A belt drive and a loop of cables stand out of the flat rear face of a robot's aluminium elbow housing and need a cover against coolant, swarf and fingers. Measured from the axis of the larger pulley, the face reaches 63 mm to each side and 63 mm up, and a ledge of the housing sticks out 104 mm below; two M5 threads lie 55 mm to each side and 10 mm down. Above the ledge, 48 to 62 mm to one side, a stop lug of the housing slopes up to 84 mm below the axis, with its top 50 to 60 mm out from the face. The cables reach 57 mm out from the face, a bracket at axis height reaches 37 mm to each side, and the motor's plate reaches 47 mm to each side from 28 mm below the axis downward. The cover seals on a flat gasket, takes only knocks, comes off for belt changes, and 300 are needed a year.

The cover must be deep, rounded and light, at a volume that pays for a pattern but not for a die. I sand-cast it in A356 with 4 mm walls, then face the rim, counterbore, tumble and paint.

It is 63 mm deep, so its inside is 59 mm and the cables have about 2 mm to spare. The rim is 122 mm wide and runs from 61 mm above the axis to 100 mm below, which clears the ledge by 4 mm. The underside climbs 21 mm toward the back and so passes over the stop lug. Drawn straight off, the rim would catch the lug by about 9 mm, so the cover comes back 18 mm first and is then lifted 17 mm on its way over. The sides draw in to 104 mm at the back, which serves as draft, and the rear edge is rounded by 18 mm.

Two screws hold it. Their bosses stand in the gap between the bracket's ends and the side walls. The heads sit in 18 mm counterbores, open to the sides, only 14 mm from the rim, so ordinary M5 x 25 screws do.

CAD program (FreeCAD, mm):

```python
"""Rear cover. The larger pulley's axis lies along x at y = 0, z = 180, and +z is up; the housing's face is x = -62, and the cover stands out from it toward +x."""

import math
import FreeCAD as App
import Part
from FreeCAD import Vector

CLEAR = {3: 3.4, 4: 4.5, 5: 5.5, 6: 6.6, 8: 9, 10: 11, 16: 18}
DRAFT = 1.2

COVER_WALL = 4
ROLL_REAR = -62
REAR_ROWS = [(ROLL_REAR, 80, 241, 61, 4.5), (-38, 87, 239, 58, 4.3), (1, 101, 235, 52, 4)]
REAR_EDGE, REAR_SPOTS, REAR_SEAT = 18, [(-55, 170), (55, 170)], -48


def stub(base, direction, r, height, taper=DRAFT):
    """A drafted round boss that stands on the base point."""
    return Part.makeCone(r, r - height * math.tan(math.radians(taper)), height, base, direction)


def spline(points, start, end):
    """A cubic spline through points at parameters 0, 1, 2 and so on, with these derivatives at its ends."""
    last = len(points) - 1
    poles = [points[0], points[0] + start / 3, *points[1:-1], points[-1] - end / 3, points[-1]]
    # each inner point is a weighted mean of three poles; the sweeps converge quickly
    for _ in range(40):
        for k in range(1, last):
            a = 1 / 4 if k == 1 else 1 / 6
            c = 1 / 4 if k == last - 1 else 1 / 6
            poles[k + 1] = (points[k] - poles[k] * a - poles[k + 2] * c) / (1 - a - c)
    curve = Part.BSplineCurve()
    curve.buildFromPolesMultsKnots(poles, [4] + [1] * (last - 1) + [4], [float(k) for k in range(last + 1)], False, 3)
    return curve.toShape()


def section(x, z0, z1, y0, y1, n):
    """The outline across x, y0 to y1 wide and z0 to z1 high; n is 2 for an ellipse, 6 for nearly square."""
    z, half, edges = (z0 + z1) / 2, (z1 - z0) / 2, []
    for side in (y1, y0):
        fine = []
        for k in range(401):
            t = k * math.pi / 400
            rise = abs(math.sin(t)) ** (2 / n) if 0 < k < 400 else 0
            fine.append(Vector(x, side * rise, z + half * math.copysign(abs(math.cos(t)) ** (2 / n), math.cos(t))))
        run = [0]
        for a, b in zip(fine, fine[1:]):
            run.append(run[-1] + (b - a).Length)
        points, i = [fine[0]], 0
        for k in range(1, 16):
            s = run[-1] * k / 16
            while run[i + 1] <= s:
                i += 1
            points.append(fine[i] + (fine[i + 1] - fine[i]) * ((s - run[i]) / (run[i + 1] - run[i])))
        points.append(fine[-1])
        way = Vector(0, math.copysign(run[-1] / 16, side), 0)
        edges.append(spline(points, way, way * -1))
    return Part.Wire(edges)


def rounded_end(before, last, x, radius):
    """Rows that carry the taper of the last two on to x, and round the edge there."""
    rows = []
    for f in (1, 0.97, 0.87, 0.7, 0.5, 0.3, 0.12):
        t, e = (x - radius * (1 - math.sqrt(1 - f * f)) - before[0]) / (last[0] - before[0]), radius * (1 - f)
        rows.append([a + t * (b - a) + k * e for a, b, k in zip(before, last, (0, 1, -1, 1, -1, 0))])
    return rows


def even(rows):
    """Rows at even steps, on curves that pass through the given ones and never overshoot them."""
    steps = [math.hypot(b[0] - a[0], max(abs(v - u) for u, v in zip(a[1:5], b[1:5]))) for a, b in zip(rows, rows[1:])]
    rates = [[(v - u) / h for u, v in zip(a, b)] for a, b, h in zip(rows, rows[1:], steps)]
    slopes = [rates[0], *([2 * p * q / (p + q) if p * q > 0 else 0 for p, q in zip(a, b)] for a, b in zip(rates, rates[1:])), rates[-1]]
    out, count = [], min(max(round(sum(steps) / 15), 16), 32)
    for i in range(count):
        s, k = i * sum(steps) / (count - 1), 0
        while k < len(steps) - 1 and s > steps[k]:
            s, k = s - steps[k], k + 1
        t, h = s / steps[k], steps[k]
        out.append([(1 + 2 * t) * (1 - t) ** 2 * a + t * (1 - t) ** 2 * h * p + t * t * (3 - 2 * t) * b + t * t * (t - 1) * h * q
                    for a, b, p, q in zip(rows[k], rows[k + 1], slopes[k], slopes[k + 1])])
    return out


def flowing(rows, wall=0.0, edge=0):
    """A smooth solid along x through rows (x, z0, z1, y0, y1, n). With `wall`, the room inside it; `edge` rounds the last end."""
    if wall:
        def rate(k, i):
            a, b = rows[max(k - 1, 0)], rows[min(k + 1, len(rows) - 1)]
            return (b[i] - a[i]) / (b[0] - a[0])
        rows = [(r[0], *(r[i] + wall * math.hypot(1, rate(k, i)) * (1 if i % 2 else -1) for i in range(1, 5)), r[5]) for k, r in enumerate(rows)]
    if edge:
        rows = rows[:-1] + rounded_end(*rows[-2:], rows[-1][0] - wall, edge - wall)
    return Part.makeLoft([section(*r) for r in even(rows)], True, False, False, 8)


def upright(rows):
    """Turns rows (x, lowest z, highest z, half width, fullness) into those that `flowing` takes, with both sides alike about y = 0."""
    return [(x, low, high, -half, half, n) for x, low, high, half, n in rows]


def between(x0, x1):
    return Part.makeBox(x1 - x0, 800, 800, Vector(x0, -400, -400))


def rear_cover_casting(stock=0):
    first, *rest = upright(REAR_ROWS)
    rows = [(first[0] - 6, first[1] - 1.2, first[2] + 0.7, first[3] - 0.4, first[4] + 0.4, first[5]), first, *rest]
    room = flowing(rows, COVER_WALL, REAR_EDGE)
    for y, z in REAR_SPOTS:
        room = room.cut(stub(Vector(12, y, z), Vector(-1, 0, 0), 15, 84))
    return flowing(rows, edge=REAR_EDGE).common(between(ROLL_REAR - stock, 50)), room


outside, room = rear_cover_casting()
cover = outside.cut(room)

# screw holes, with counterbores above the seats
for y, z in REAR_SPOTS:
    depth = REAR_SEAT - ROLL_REAR + 1
    hole = Part.makeCylinder(CLEAR[5] / 2, depth, Vector(REAR_SEAT - depth, y, z), Vector(1, 0, 0))
    sink = Part.makeCylinder(18 / 2, 52, Vector(REAR_SEAT, y, z), Vector(1, 0, 0))
    cover = cover.cut(sink).cut(hole)

result = cover
Part.show(result)
```
